A toy piano's thirty steel rods are clamped in a heavy bar and make little sound alone. This part turns their vibration into sound, and covers the rods when the lid is open.

Positions lie in its own plane, which slopes 8 degrees: x from the case's centre line, y towards the rear.

- The bar is pulled up against its underside, along y = 189 + 0.052x, by M5 screws at x = -197.3, -100.5, -4.6, 90 and 190.2. A wooden rail lies above.
- Two 4 mm screws at x = ±230, on the same line, hold the rail to supports below.
- Supports also take 3 mm screws at (-230, 320), (-230, 442), (230, 286) and on a post near (-15, 391).
- Case sides at x = ±239; the back along about y = 401 - 0.34x.
- No gap a child's finger could enter at the sides or rear.
- Heated rooms; 20,000 a year.

A soundboard has to be light and stiff, and this one must also stay flat as the air dries. Plywood 4 mm thick does both; solid wood of this width would shrink and could split between its screws.

The board fills the case. It stops 0.5 mm from each side and 2 to 4 mm from the back, following its slant, so it drops in freely and a finger cannot follow. The front edge is at y = 164, which leaves 25 mm of board ahead of the bar's middle.

The five M5 screws pass through 5.5 mm holes, so they clamp the board between rail and bar without locating it. The rail's screws have 4.2 mm holes. The four 3 mm screws are countersunk, to lie flush where the open lid shows them.

Everything is one straight-sided outline with through holes, routed from sheet in a single setting. It is left unpainted.

CAD program (CadQuery, mm):

```python
"""Soundboard."""

from math import radians, tan
import cadquery as cq

BOARD = 12
INSIDE = 239  # half the width between the sides
CASE_Z = 365
FLOOR_Z = CASE_Z + BOARD
BACK_Y, BACK_ANGLE = 401, 18.5  # the back's inner face on the centre line
BACK_SLOPE = tan(radians(BACK_ANGLE))
CLEAR_3 = 3.2
SINK_3 = 6
CLEAR_4 = 4.2
CLEAR_M5 = 5.5
PITCH = 23.5
KEY_GAP = 0.9
BLACK_W = 11.5
SHIFT = 2.5  # a group's outer black keys stand off their gaps
NECKS = {  # where black keys stand, from the left and right edges of a white key
    "Key CF": (None, -SHIFT), "Key D": (-SHIFT, SHIFT), "Key EB": (SHIFT, None),
    "Key G": (-SHIFT, 0), "Key A": (0, SHIFT), "Top key": (None, None)}
OCTAVE = [  # note, key, and its middle in white keys
    ("C", "Key CF", 0.5), ("Db", "Black key", 1 - SHIFT / PITCH), ("D", "Key D", 1.5),
    ("Eb", "Black key", 2 + SHIFT / PITCH), ("E", "Key EB", 2.5), ("F", "Key CF", 3.5),
    ("Gb", "Black key", 4 - SHIFT / PITCH), ("G", "Key G", 4.5), ("Ab", "Black key", 5),
    ("A", "Key A", 5.5), ("Bb", "Black key", 6 + SHIFT / PITCH), ("B", "Key EB", 6.5)]
NOTES, WHITES = range(30), 18
BAR = 16
BAR_Y = 189
ROD_Z = 440.5
SOUND_TILT = 8
BAR_SKEW = 3  # so that each hammer strikes at a sixth to a fifth of its rod's length, where the note sounds best
SOUND_T, SOUND_FRONT, SOUND_GAP = 4, 164, 2.5  # the rear gap is too small for a finger
SUPPORT_T = 18
SUPPORT_X = INSIDE - SUPPORT_T / 2
BASS_BOARD_SCREWS, TREBLE_BOARD_SCREWS = (320, 442), (286,)
POST_AT = (-15, 391)  # under the soundboard's rear edge, behind the rods
SOUND = (  # the soundboard's underside
    cq.Location((0, BAR_Y, ROD_Z))
    * cq.Location((0, 0, 0), (1, 0, 0), -SOUND_TILT)
    * cq.Location((0, -BAR_Y, BAR / 2))
)


def neck(key):
    """Left and right edge of a white key between the black keys, from its middle."""
    left, right = NECKS[key]
    half, room = (PITCH - KEY_GAP) / 2, BLACK_W / 2 + KEY_GAP
    return -half if left is None else left + room - PITCH / 2, half if right is None else right - room + PITCH / 2


def tail_offset(key):
    return sum(neck(key)) / 2 if key in NECKS else 0


def back_y(x):
    return BACK_Y - x * BACK_SLOPE


def bar_y(x):
    return BAR_Y + x * tan(radians(BAR_SKEW))


def soundboard_z(y):
    """The height of the soundboard's underside."""
    _, seat_y, seat_z = (SOUND * cq.Location((0, BAR_Y, 0))).toTuple()[0]
    return seat_z - (y - seat_y) * tan(radians(SOUND_TILT))


KEY = [OCTAVE[n % 12][1] for n in NOTES[:-1]] + ["Top key"]
KEY_X = [(n // 12 * 7 + OCTAVE[n % 12][2] - WHITES / 2) * PITCH for n in NOTES]
NOTE_X = [x + tail_offset(key) for x, key in zip(KEY_X, KEY)]
BAR_SCREWS = [(NOTE_X[n] + NOTE_X[n + 1]) / 2 for n in NOTES[::7]]
RAIL_SCREWS = [(x, bar_y(x)) for x in (-SUPPORT_X, SUPPORT_X)]
POST_H = soundboard_z(POST_AT[1]) - FLOOR_Z
POST_SCREW = (SOUND.inverse * cq.Location((*POST_AT, FLOOR_Z + POST_H))).toTuple()[0][:2]
BOARD_SCREWS = [(-SUPPORT_X, y) for y in BASS_BOARD_SCREWS] + [(SUPPORT_X, y) for y in TREBLE_BOARD_SCREWS] + [POST_SCREW]


def soundboard_outline():
    half = INSIDE - 0.5
    return [(-half, SOUND_FRONT), (half, SOUND_FRONT), (half, back_y(half) - SOUND_GAP), (-half, back_y(-half) - SOUND_GAP)]


result = (
    cq.Workplane("XY")
    .polyline(soundboard_outline())
    .close()
    .extrude(SOUND_T)
    .faces(">Z")
    .workplane(origin=(0, 0, 0))
    .pushPoints([(x, bar_y(x)) for x in BAR_SCREWS])
    .hole(CLEAR_M5)
    .pushPoints(RAIL_SCREWS)
    .hole(CLEAR_4)
    .pushPoints(BOARD_SCREWS)
    .cskHole(CLEAR_3, SINK_3, 90)
)
```
